A robot joint's hollow motor shaft drives a strain wave gear. Positions are in mm from the front bearing's rear face, plus toward the gear.
- Bearings 25 x 37 x 7 at 0 to 7 and -28.5 to -21.5; inner rings 0.01 tight, rims 28.8 across.
- Rotor, bore 40, bonded, -20.5 to -5.5.
- Wave generator at 20.5 to 28.5: bore 24 with four flats 22.24 apart. It must sit centrally and be held both ways.
- Lip seals at 7.5 to 10.5 (for about 25) and 31.5 to 34.5 (for 22). The front bearing goes on from the gear end.
- Brake disc at -34.2 to -32.3: bore 25.25, flats 22.45 apart; it must float.
- Encoder ring, bore 22, -44.2 to -41.
- A 16 mm tube passes through, turning slowly; keep 1 mm clear.
- 3,030 rpm, 1.4 N m. 800 a year.

Torque hardly matters: 1.4 N m puts less than 2 MPa of shear on the thinnest round section. The seats and seals set the shape. At 3,030 rpm the larger lip runs at 3.9 m/s, so I turn the shaft from 42CrMo4, mill its squares, harden it and grind the seats.

The bore is 19 mm, which leaves 1.5 mm round the tube. The bearing journals are 25.01 mm. The front seal's land is 24.8 mm, so the bearing passes over it without scraping, and a cone leads the lip on.

The generator sits on ground corners of 24.01 mm and is driven by flats 22.2 mm apart. The ends of the flats stop it toward the motor, and a circlip holds it the other way. The rear square has the same flats on the full journal, so the brake disc keeps 0.25 mm of play. A step at each end, 21.98 mm across, takes the small seal and the encoder ring.

The part in CadQuery (millimetres):

```python
"""Shoulder motor shaft. The brief's datum, the front bearing's rear face, is at z = -3 here; plus is toward the gear in both."""

import cadquery as cq

SLIP = 0.04  # comes off the shaft of every pilot and bonded seat
CLOSE = 0.02  # the same, for those that keep cable tube, seals and encoders on one axis
K5 = 0.01  # interference of a bearing's fast ring, and of the wave generator
LEAD = 0.5  # lead-in chamfer
CARRIER_FLOOR = 3
PLATE = 4
BRAKE_T = 9.5
BRAKE_PILOT = 0.5
WAVE_ROOM = 2
SEAL_W = 3
LAND_UNDER, SEAL_RAMP = 0.2, 1.5  # the seal's land is thinner than the journal, so that the bearing passes clear of it; a 15 degree cone leads the lip on
ENCODER_HUB = 3.2
OUTPUT_SPIGOT = 5


class Module:
    """Sizes of a dual-joint module. A drive's z runs toward its output, from the seat of the gear."""

    def __init__(self, length, stack, winding, rotor_bore, journal, bearing_w, race, neck, bore, clip_t, groove):
        self.rotor_bore, self.journal, self.bearing_w, self.race = rotor_bore, journal, bearing_w, race
        self.neck, self.bore, self.clip_t, self.groove = neck, bore, clip_t, groove
        self.stack_top = -CARRIER_FLOOR - 1 - winding
        self.rotor_top, self.rotor_end = self.stack_top + 0.5, self.stack_top - stack - 0.5
        self.plate_top = self.stack_top - stack - winding - 2
        self.plate_back = self.plate_top - PLATE
        self.rear_bearing = self.plate_back + BRAKE_PILOT + WAVE_ROOM
        self.brake_back = self.plate_back - BRAKE_T
        self.ring_stop = self.brake_back - 0.5  # the shaft's shoulder for its encoder ring
        self.shaft_end = self.ring_stop - ENCODER_HUB
        self.seal_z = bearing_w - CARRIER_FLOOR + 0.5
        self.land, self.clip, self.square = journal - LAND_UNDER, journal - 1, neck + 0.2
        self.cam_0, self.cam_1 = length - 16, length - 8
        self.flange_low = length - OUTPUT_SPIGOT
        self.flange_floor = self.flange_low + SEAL_W
        self.shaft_tip = self.flange_floor - 0.5


SHOULDER = Module(length=33.5, stack=14, winding=5, rotor_bore=40, journal=25, bearing_w=7, race=28.8,
                  neck=22, bore=19, clip_t=1.2, groove=22.9)


def half_section(*corners):
    """Half section of a round piece, for a revolve about z. A corner is (diameter, z) or (diameter, z, chamfer)."""
    points = []
    for k, corner in enumerate(corners):
        before, here, after = (cq.Vector(c[0] / 2, c[1]) for c in (corners[k - 1], corner, corners[(k + 1) % len(corners)]))
        points += [here + (p - here).normalized() * corner[2] for p in (before, after)] if len(corner) > 2 else [here]
    return cq.Workplane("XZ").polyline([(p.x, p.y) for p in points]).close()


def shaft_profile(m):
    """Circlip groove and flats lie on a step that is thinner than the free lip of the seal which passes over them."""
    journal, land, cam, neck, seat = m.journal + K5, m.land, m.clip + K5, m.neck - CLOSE, m.rotor_bore - SLIP
    shoulder, collar, step, front, rear = m.race - 0.8, m.rotor_bore + 3, m.flange_low - 0.5, m.bearing_w - CARRIER_FLOOR, m.rear_bearing + m.bearing_w
    gear_end = [(neck, m.shaft_tip, LEAD), (neck, step), (cam, step, 0.2), (cam, m.cam_0), (land, m.cam_0 - SEAL_RAMP),
                (land, m.seal_z), (journal, front), (journal, -CARRIER_FLOOR), (shoulder, -CARRIER_FLOOR), (shoulder, m.rotor_top + 2), (collar, m.rotor_top + 2)]
    brake_end = [(collar, m.rotor_top), (seat, m.rotor_top), (seat, m.rotor_end, LEAD), (shoulder, m.rotor_end), (shoulder, rear), (journal, rear),
                 (journal, m.ring_stop, 0.3), (neck, m.ring_stop), (neck, m.shaft_end, 0.3)]
    return gear_end + brake_end + [(m.bore, m.shaft_end), (m.bore, m.shaft_tip)]


m = SHOULDER

shaft = half_section(*shaft_profile(m)).revolve(360, (0, 0), (0, 1))

# DIN 471 groove
groove = (
    cq.Workplane("XY", origin=(0, 0, m.cam_1))
    .circle((m.clip + 1) / 2)
    .circle(m.groove / 2)
    .extrude(m.clip_t + 0.1)
)
shaft = shaft.cut(groove)

for z, length in ((m.cam_0, 12), (m.plate_back - 1, -12)):
    flats = cq.Workplane("XY", origin=(0, 0, z)).circle(m.journal).rect(m.square, m.square).extrude(length)
    shaft = shaft.cut(flats)

result = shaft
```
